To put out a 6 kA fault arc at 230 V AC, a miniature circuit breaker drives it into a row of 13 separate plates. They divide it into 14 short arcs of about 25 V each, together above the 325 V crest. Design the plate.

- Datum: the plate's centre. The arc arrives at one short edge and travels along the length.
- The plates stand at 1.8 mm pitch and must stay insulated from each other.
- Two insulating strips hold the row, one across the middle of each long edge. Each is 7 wide and 0.5 thick, with outer faces 11 apart, and has a 1.25 × 0.85 slot per plate at mid-length. The plates must lock into them.
- Case ribs 11.2 apart support the long edges at 8 either side of the centre. Between the ribs the room is 15.
- End ribs in the case stand 22.2 apart.
- The plate must draw the arc in, and withstand its heat and hot gas.
- 26,000,000 a year.

At 26 million a year the plate should be one flat blank with no bends. It is 0.8 mm DC01, coppered.

- **Steel.** It is magnetic, so the arc's own field pulls the arc towards the plate and into its notch. Copper or brass would not pull.
- **Notch.** It opens 6.4 wide at the edge where the arc arrives and narrows to 1.4 over a depth of 8, leading the arc well inside the plate.
- **Thickness.** 0.8 enters the 0.85 slots and leaves 1.0 of air between plates at 1.8 pitch.
- **Outline.** 22 × 11 nearly fills the space between the ribs, with 0.2 play in length and 0.2 in width.
- **Strip seats.** Each long edge is cut back 0.5 over 7.2, so the 7 wide strip lies flush.
- **Tabs.** One 1.2 wide tab per edge passes through the strip. It is blanked straight so that the strip can be pressed on, then spread to 1.6, wider than the 1.25 slot, which locks it.

CAD program (CadQuery, mm):

```python
"""Splitter plate. The tabs are spread over the fibre strips.
The origin is the centre of one face, with the thickness towards +Z; the arc arrives at the +X end."""

import cadquery as cq

PLATE_T = 0.8
PLATE_L = 22
PLATE_H = 11
FIBRE_W = 7
FIBRE_T = 0.5
TAB_W = 1.2
TAB_HEAD = (1.6, 0.3)

head = TAB_HEAD

end, edge, seat = PLATE_L / 2, PLATE_H / 2, PLATE_H / 2 - FIBRE_T
gap, tab = FIBRE_W / 2 + 0.1, TAB_W / 2

half = (
    cq.Workplane("XY")
    .polyline([(-end, 0), (3, 0), (3, 0.7), (end, 3.2), (end, edge), (gap, edge), (gap, seat), (tab, seat), (tab, edge),
               (-tab, edge), (-tab, seat), (-gap, seat), (-gap, edge), (-end, edge)])
    .close()
    .extrude(PLATE_T)
    .edges("|Z and >X and >Y").fillet(0.6)
    .edges("|Z and <X and >Y").fillet(1)
)

tab_head = cq.Workplane("XY", origin=(0, edge, 0)).box(head[0], head[1], PLATE_T, centered=(True, False, False))

result = half.union(tab_head).mirror("XZ", union=True)
```
